- Lower half of a clamp on a drone's leg tube, from which the battery cradle hangs.
- Datum: the leg tube's centre. The tube, 25 mm across, runs along y; x points to the cradle's outer end, z up.
- Upper clamp half: M4 threads at x = ±21 mm. A 5 x 32 mm dowel lies through the tube along x and must be bedded in both halves.
- Cradle rail: 20 mm tube along x, centre at z = -35 mm, to be fixed against sliding.
- End plate: flat against x = +12 mm, with an M3 screw at z = -66 mm.
- Batteries slide past underneath, along y. Their top comes up to z = -58 mm and their end to x = +3 mm.
- Loads: 160 N down on landing. The batteries push 54 N along x, through the end plate, at z = -131 mm.
- Snow, -40 °C.
- 400 a year.

Three members meet here at right angles, so I mill one block of 6061, 26 mm wide, and drill it from the sides.

The upper face is half a 25 mm bore, cut back 0.5 mm so that the clamp closes on the tube and not on its partner. A half bed takes the dowel, slightly deeper than the dowel itself for the same reason. The ears carry clearance holes for the M4 screws.

Below, a stem from x = -8 to 12 mm holds the rail in a 20.1 mm bore with about 3 mm of wall each side. An M4 set screw from beneath locks the rail.

The stem ends at z = -52 mm, above the batteries' path. Only a 4 mm tab runs on beside it, for the end plate's screw. If the tab's root took all the batteries' push, it would see 54 N x 79 mm = 4.3 N m on a 26 x 4 mm section, or about 62 MPa. Radii of 5.5 mm ease the inner corners.

CAD program (FreeCAD, mm):

```python
"""Rail hanger. The lower half of the leg clamp; it carries a rail and an end plate."""

import FreeCAD as App
import Part
from FreeCAD import Vector

CLEAR = {3: 3.4, 4: 4.5}
HOOP_Z = 286
HOOP_D = 25
HOOP_PIN = (5, 32)
HOOP_PIN_ROOM = 0.2
RAIL_Y = 102
RAIL_Z = 251
RAIL_BORE = 20.1
CLAMP_HALF, CLAMP_SCREW, CLAMP_GAP = 26, 21, 0.5
HANGER_W, HANGER_EAR, HANGER_BOSS, HANGER_FACE, HANGER_LOW, HANGER_TAB, HANGER_END, HANGER_SET = 26, -13, 8, 12, -52, 4, -72, -3.5
PLATE_SCREWS = [(RAIL_Y, 220), (88, 155)]
X = Vector(1, 0, 0)
Y = Vector(0, 1, 0)


def hole(d, depth, x, z):
    return Part.makeCylinder(d / 2, depth, Vector(x, 0, z - depth))


def cross_hole(d, depth, x, z):
    return Part.makeCylinder(d / 2, depth, Vector(x - depth, 0, z), X)


def dowel_bed(side):
    """A little deeper than the hoop's dowel, so that the clamp closes on the tube."""
    d, length = HOOP_PIN
    half, z = (length - 1) / 2, side * HOOP_PIN_ROOM
    left, right = Vector(-half, 0, z), Vector(half, 0, z)
    bed = Part.makeCylinder(d / 2, 2 * half, left, X)
    return bed.multiFuse([Part.makeSphere(d / 2, left, X, -90, 0, 360),
                          Part.makeSphere(d / 2, right, X, 0, 90, 360)])


def hanger_body():
    boss, tab = HANGER_BOSS, HANGER_FACE - HANGER_TAB
    corners = [(-CLAMP_HALF, -CLAMP_GAP), (-CLAMP_HALF, HANGER_EAR), (-boss, HANGER_EAR), (-boss, HANGER_LOW), (tab, HANGER_LOW), (tab, HANGER_END),
               (HANGER_FACE, HANGER_END), (HANGER_FACE, HANGER_EAR), (CLAMP_HALF, HANGER_EAR), (CLAMP_HALF, -CLAMP_GAP)]
    points = [Vector(x, -HANGER_W / 2, z) for x, z in corners]
    body = Part.Face(Part.makePolygon(points + points[:1])).extrude(Y * HANGER_W)
    inner = [e for e in body.Edges
             if (round(e.CenterOfMass.x, 2), round(e.CenterOfMass.z, 2)) in (corners[2], corners[4], corners[7])]
    body = body.makeFillet(5.5, inner)
    return body.cut(Part.makeCylinder(HOOP_D / 2, HANGER_W + 2, Vector(0, -HANGER_W / 2 - 1, 0), Y))


hanger = hanger_body()
for x in (-CLAMP_SCREW, CLAMP_SCREW):
    hanger = hanger.cut(hole(CLEAR[4], 20, x, 0))
hanger = hanger.cut(dowel_bed(-1))
hanger = hanger.cut(cross_hole(RAIL_BORE, 40, 20, RAIL_Z - HOOP_Z))
hanger = hanger.cut(cross_hole(3, 40, 20, PLATE_SCREWS[0][1] - HOOP_Z))
hanger = hanger.cut(hole(4, 20, HANGER_SET, RAIL_Z - HOOP_Z))

result = hanger
Part.show(result)
```
